A laboratory flask heater needs an earthed upper housing that surrounds its insulated nest and lets a bulb of up to 87 mm in from above. Heights are from the bench: below, it stands on a round pan, Ø197.4, with its rim at 86.9 and Ø2.2 screw holes at 83.2, at 60, 180 and 300° from the front; inside, insulation of Ø152 reaches 165.4, and the nest's hem lies at 161 round a retaining ring, Ø110 inside and 6 high, which must not escape upward. Three brackets join the inner wall at those same angles, between 93 and 109, and bring in 15 N and, through their bare feet, the earth; the whole may be 225 wide and 190 high, the nest behind the opening may exceed 500 °C, and 8,000 are needed a year.

Heat at the opening and the need for earthing point to steel: 0.8 mm DC01, drawn, trimmed, pierced and powder coated once the brackets are welded in. Their feet are masked from the powder, which would insulate the housing from its earth.

- **Opening:** the top turns down 9 mm into a lip, trimmed at Ø100.8. An 87 mm bulb passes with 6.9 mm a side, but the Ø110 ring cannot. The lip also holds the hem down at 161.
- **Top at 170:** leaves 2.2 mm above the ring.
- **Wall:** a cone from Ø167 to Ø193 over 80 mm. It opens by 9.2°, so the pressing leaves its punch freely, and it clears the insulation by about 7 mm at the top.
- **Skirt, Ø200:** a shoulder above it rests on the pan's rim and takes the weight. The skirt overlaps the pan by 7.4 mm with 0.5 mm a side before coating. Its Ø4 holes let 2.9 mm screws float to meet the pilot holes.

The part in FreeCAD (millimetres):

```python
"""Upper shell."""

import math

import FreeCAD as App
import Part
from FreeCAD import Vector

SHEET = 0.8
HEIGHT, TOP_R, CONE_R, SKIRT_R = 170, 83.5, 96.5, 100
STEP_Z, SKIRT_TOP_Z, SKIRT_Z = 90, 87.4, 79.5
LIP_R, LIP_Z, MOUTH_R = 52, 161, 50.4
PAN_R = 98.7
# The lip's bend starts right at the mouth
SHELL_LINE = [(MOUTH_R, LIP_Z + SHEET), (LIP_R, LIP_Z + SHEET), (LIP_R, HEIGHT), (TOP_R, HEIGHT), (CONE_R, STEP_Z), (SKIRT_R, SKIRT_TOP_Z), (SKIRT_R, SKIRT_Z)]
SHELL_RADII = [1.6, 2.4, 4, 2.4, 3.2]
SCREW_BEARINGS, SCREW_Z = (60, 180, 300), 83.2
FLOAT_HOLE = 4


def path(bends, end):
    """The edges through the bends, with straights between them, to the end."""
    edges = []
    for i, (start, middle, stop) in enumerate(bends):
        edges.append(Part.Arc(start, middle, stop).toShape())
        following = bends[i + 1][0] if i + 1 < len(bends) else end
        edges.append(Part.makeLine(stop, following))
    return edges


def drawn(line, radii):
    """A round pressing from the line of its outer face, from its first bend to its upright skirt."""
    points = [Vector(x, 0, z) for x, z in line]
    outer, inner = [], []
    for before, corner, after, r in zip(points, points[1:], points[2:], radii):
        u = (before - corner).normalize()
        v = (after - corner).normalize()
        half = u.getAngle(v) / 2
        inward = (u + v).normalize()
        centre = corner + inward * (r / math.sin(half))
        setback = r / math.tan(half)
        bend = [corner + u * setback, centre - inward * r, corner + v * setback]
        # The sheet lies to the right of the line: outside a left bend, inside a right one
        left = u.z * v.x - u.x * v.z > 0
        scale = (r + SHEET if left else r - SHEET) / r
        outer.append(bend)
        inner.append([centre + (p - centre) * scale for p in bend])

    outer_end = points[-1]
    inner_end = outer_end - Vector(SHEET, 0, 0)
    edges = path(outer, outer_end)
    edges.append(Part.makeLine(outer_end, inner_end))
    edges += reversed(path(inner, inner_end))
    edges.append(Part.makeLine(inner[0][0], outer[0][0]))
    profile = Part.Face(Part.Wire(edges))
    return profile.revolve(Vector(0, 0, 0), Vector(0, 0, 1), 360)


SKIRT_HOLES = [(b, SCREW_Z, FLOAT_HOLE) for b in SCREW_BEARINGS]


def wall_punches(holes):
    return [
        Part.makeCylinder(d / 2, 8, Vector(0, -(PAN_R - 4), z), Vector(0, -1, 0)).rotated(Vector(0, 0, 0), Vector(0, 0, 1), b)
        for b, z, d in holes
    ]


shell = drawn(SHELL_LINE, SHELL_RADII)
for punch in wall_punches(SKIRT_HOLES):
    shell = shell.cut(punch)

result = shell
Part.show(result)
```
